Behind this cover lie a hot furnace shell and live 36 V terminals; a laboratory's staff must be able to touch the outside.
- The shell is upright, 187 mm in radius and near 100 °C. The terminals, 20 mm wide in the middle of each side, reach out to 209 mm from its axis. Each of four sides gets one cover.
- It is carried by two ribs, 15 mm thick and 201 mm wide, with an outer radius of 228.8 mm. Their middles lie 327.5 mm above and below the furnace's middle. Each has M4 threads at 0° and ± 24.5° from the middle of the side.
- Thermocouple rails begin 37° from the middle of the side. The furnace's end plates are 722 mm apart.
- No finger may reach the terminals, from the front or round the edges.
- Air must pass freely, to keep the touched surface below 70 °C.
- 48 a year.

Air and fingers decide this part: it has to be open to one and closed to the other. I take 1.2 mm stainless 304 with 4 mm holes in a staggered pattern of 6.35 mm pitch. They open 36% of the field (12.6 / 34.9 mm²), and no finger enters them.

That makes 3,680 holes a piece. A turret press with a cluster of sixteen punches needs about 230 strokes for them, and no special die. The sheet is then flanged on the brake. Its edges, 42 mm deep, can't pass through rolls, so the brake also bends the arc, in 24 steps of 11 mm, to 230 mm outside radius. It then lies on the ribs, 42 mm off the shell.

The arc is 66°, which keeps 4° from the rails. Both long edges turn in and end 1 mm from the shell. They close the way round the side and stiffen the sheet between the ribs. Their tips stand 203 mm apart and pass the ribs by 0.9 mm a side.

Three places stay open. At each corner a finger can enter beside the rib, through a gap up to 23 mm wide; the terminals lie 90 mm further to the side, behind 15 mm of rib, and out of its reach. Between the covers 24° of the shell lie bare beside the rails, where the thermocouples need their way out. Above and below the covers a band of shell 26 mm high lies bare up to the end plates ((722 − 670) / 2). In all three places a finger can touch metal near 100 °C, 30 °C over the limit. The covers don't prevent that, so each warns of it: a yellow hot-surface sign (ISO 7010 W017), 25 mm high, is stuck on its plain top border, between two screws. The border is 40 mm high, so the sign closes no air holes. It is polyester film for 120 °C, as the border can get no hotter than the shell.

At 670 mm it ends flush with the ribs. Top and bottom borders stay plain for the six screws and the sign. I expect the surface near 60 °C; that must be tested.

CAD program (build123d, mm):

```python
"""Guard."""

import math
from build123d import *
from build123d.topology import SkipClean

M3 = 3
M4 = 4
M5 = 5
M6 = 6
M8 = 8
M10 = 10
M12 = 12
M16 = 16
M25 = 25
CLEAR = {M3: 3.4, M4: 4.5, M5: 5.5, M6: 6.6, M8: 9, M10: 11, M12: 12.2, M16: 16.2, M25: 25.2}  # clearance holes; the cover uses that for M4
AXIS_Y, FURNACE_Z = -208, 1495  # the bore's axis, and the middle of the heated length
SHELL_R = 187
GUARD_R, GUARD_T, GUARD_H, GUARD_ARC, GUARD_BEND, GUARD_EDGE_R = 230, 1.2, 670, 66, 1.5, 188
PERF_D, PERF_PITCH, PERF_STEP, PERF_ROWS, PERF_COLUMNS = 4, 6.35, 5.5, 92, 40
GUARD_SCREW_ANGLES = (-24.5, 0, 24.5)
RIB_T = 15
RIB_Z = (GUARD_H - RIB_T) / 2
RIGHT = (1, 0, 0)
REAR = (0, 1, 0)
HIGH = (Align.CENTER, Align.CENTER, Align.MAX)
BOTH = (-1, 1)


def seat(point, way, across=None):
    """A place whose z axis points along way: a screw's head bears here, and its shank runs the other way."""
    return Plane(origin=point, x_dir=across, z_dir=way).location


def radial(angle, r, z):
    """A place on the furnace that faces outward."""
    return FURNACE_AT * Rot(0, 0, angle) * seat((r, 0, z), RIGHT, REAR)


FURNACE_AT = Pos(0, AXIS_Y, FURNACE_Z)
QUARTERS = (0, 90, 180, 270)
GUARD_SCREWS = [radial(a + b, GUARD_R, s * RIB_Z) for a in QUARTERS for b in GUARD_SCREW_ANGLES for s in BOTH]


def drill(places, d, depth, origin=Location()):
    """Holes from the screws' seats, in the piece that stands at origin."""
    with Locations(*[origin.inverse() * place for place in places]):
        Cylinder(d / 2, depth, align=HIGH, mode=Mode.SUBTRACT)


def span(size):
    return -size / 2, size / 2


def sector(r0, r1, a0, a1):
    with BuildSketch() as sketch:
        with BuildLine():
            inner, outer = [ThreePointArc(*[Vector(r, 0).rotate(Axis.Z, a) for a in (a0, (a0 + a1) / 2, a1)]) for r in (r0, r1)]
            Line(inner @ 0, outer @ 0)
            Line(inner @ 1, outer @ 1)
        make_face()
    return sketch.sketch


def guard_section():
    """An arc whose two edges turn in toward the shell."""
    with BuildSketch() as section:
        add(sector(GUARD_R - GUARD_T, GUARD_R, *span(GUARD_ARC)))
        for s in BOTH:
            with Locations(Rot(0, 0, s * GUARD_ARC / 2) * Pos(GUARD_EDGE_R, -s * GUARD_T / 2)):
                Rectangle(GUARD_R - GUARD_EDGE_R - GUARD_T / 2, GUARD_T, align=(Align.MIN, Align.CENTER))
            corner = Vector(GUARD_R, 0).rotate(Axis.Z, s * GUARD_ARC / 2)
            fillet(section.vertices().sort_by_distance(corner)[1], GUARD_BEND)
            fillet(section.vertices().sort_by_distance(corner)[0], GUARD_BEND + GUARD_T)
    return section.sketch


def make_guard():
    step = math.degrees(PERF_STEP / (GUARD_R - GUARD_T / 2))
    field, field_h = PERF_COLUMNS * step / 2, (PERF_ROWS + 1) * PERF_PITCH
    with BuildPart() as stave:  # two staggered columns of holes
        extrude(sector(GUARD_R - GUARD_T, GUARD_R, -step, step), field_h / 2, both=True)
        drill([Rot(0, 0, s * step / 2) * seat((GUARD_R + 1, 0, (k - (PERF_ROWS - 1) / 2 + s / 4) * PERF_PITCH), RIGHT) for s in BOTH for k in range(PERF_ROWS)], PERF_D, 4)
    with BuildPart() as margin:  # a hot-surface sign, of film, is stuck on its top border
        extrude(guard_section(), GUARD_H / 2, both=True)
        drill(GUARD_SCREWS[:6], CLEAR[M4], 2 * GUARD_T, FURNACE_AT)
        extrude(sector(SHELL_R, GUARD_R + 1, -field, field), field_h / 2, both=True, mode=Mode.SUBTRACT)
    staves = [Rot(0, 0, (2 * k + 1) * step - field) * stave.part for k in range(PERF_COLUMNS // 2)]
    with SkipClean():
        return margin.part.fuse(*staves, glue=True)


result = make_guard()
```
